A microscope focuses by lifting its stage. This part runs in the arm's upright guide and carries everything that rises.

Datum: y = 0 at the guide groove's floor, toward the user positive; z = 0 at the carriage's lower end.

- Groove: flanks at 60°, 28.1 mm between them at the floor, mouth at y = 8, z -5 to 91. An adjustable strip on one flank, 2 mm thick measured across the groove, takes up play.
- Travel: -5 to +6 mm. The base at z = -5 must stop the fall.
- Carriage: channel 26 mm wide with its floor at y = 16, z 0 to 67.5. M3 screws come through it at z = 5 and 45, set screws from one side.
- Rack: 10 mm wide, on the rear, z 22 to 78; M3 screws at z = 28 and 62.
- Above z = 68 the stage's rear edge comes to y = 9.
- Load: 15 N at y = 66 and 10 N at y = 140.
- 20,000 a year.

Tilt matters more than strength. The dovetail is 83 mm long, so 0.01 mm of play at its ends moves the specimen, 66 mm out, by only 0.01 x 66/83 = 0.008 mm. With 6 mm of rise it ends at z = 89, still inside the groove.

The load's moment is 15 x 66 + 10 x 140 = 2,400 N mm. Spread over that length, it puts only some tens of newtons on the flanks.

The section is 26 mm wide. The dovetail is 8.2 mm deep, and a web in front of it reaches y = 16 and fills the carriage's channel. The web ends at z = 67, because the stage's rear edge passes above; there only the dovetail goes on, 0.8 mm clear.

The part is milled from 6061 flat bar. Its four M3 threads lie on the centre line at different heights, so front and rear holes never meet. Black anodising hardens the running faces.

The model, in OpenSCAD:

```openscad
// Focus slide. Here y grows away from the user: the groove's floor is at y = 66,
// and the carriage's lower end at z = 64.

$fn = 96;

PITCH = 0.5;  // of the M3 threads
ARM_FRONT = 58;

// Dovetail: half width at the level "wide"
FOCUS_WAY_HALF = 13;
FOCUS_WAY_WIDE = 66;
FOCUS_WAY_NARROW = ARM_FRONT - 0.2;
FOCUS_WAY_FLANK = 60;
SLIDE_TOP = 147;

CARRIAGE_Z = 64;
WEB_Y = 50;
BED_Z = 131.5;
WEB_TOP = BED_Z - 0.5;

RAIL_BOLTS = [69, 109];  // heights
RACK_BOLTS = [92, 126];

function half_width(level) =
    FOCUS_WAY_HALF - abs(level - FOCUS_WAY_WIDE) / tan(FOCUS_WAY_FLANK);

// Corners (across, level) of the dovetail.
function dovetail() = [
    [half_width(FOCUS_WAY_NARROW), FOCUS_WAY_NARROW],
    [FOCUS_WAY_HALF, FOCUS_WAY_WIDE],
    [-FOCUS_WAY_HALF, FOCUS_WAY_WIDE],
    [-half_width(FOCUS_WAY_NARROW), FOCUS_WAY_NARROW]
];

// The dovetail with the web in front of it, toward the user.
function web_and_dovetail() = concat(
    [
        [-FOCUS_WAY_HALF, FOCUS_WAY_NARROW],
        [-FOCUS_WAY_HALF, WEB_Y],
        [FOCUS_WAY_HALF, WEB_Y],
        [FOCUS_WAY_HALF, FOCUS_WAY_NARROW]
    ],
    dovetail()
);

// A tapped hole down from z = 0, with its core hole and drill point.
module tapped_hole(d, depth) {
    r = (d - PITCH) / 2;
    deep = depth + 2 * PITCH;
    rotate_extrude()
        polygon([
            [0, d / 5],
            [0, -deep - 0.6 * r],
            [r, -deep],
            [r, -depth],
            [d / 2, -depth],
            [d / 2, d / 5]
        ]);
}

difference() {
    union() {
        translate([0, 0, CARRIAGE_Z])
            linear_extrude(height = WEB_TOP - CARRIAGE_Z)
                polygon(web_and_dovetail());
        translate([0, 0, WEB_TOP])
            linear_extrude(height = SLIDE_TOP - WEB_TOP)
                polygon(dovetail());
    }

    for (z = RAIL_BOLTS)
        translate([0, WEB_Y, z])
            rotate([90, 0, 0])
                tapped_hole(3, 10.5);

    for (z = RACK_BOLTS)
        translate([0, FOCUS_WAY_WIDE, z])
            rotate([-90, 0, 0])
                tapped_hole(3, 7);
}
```
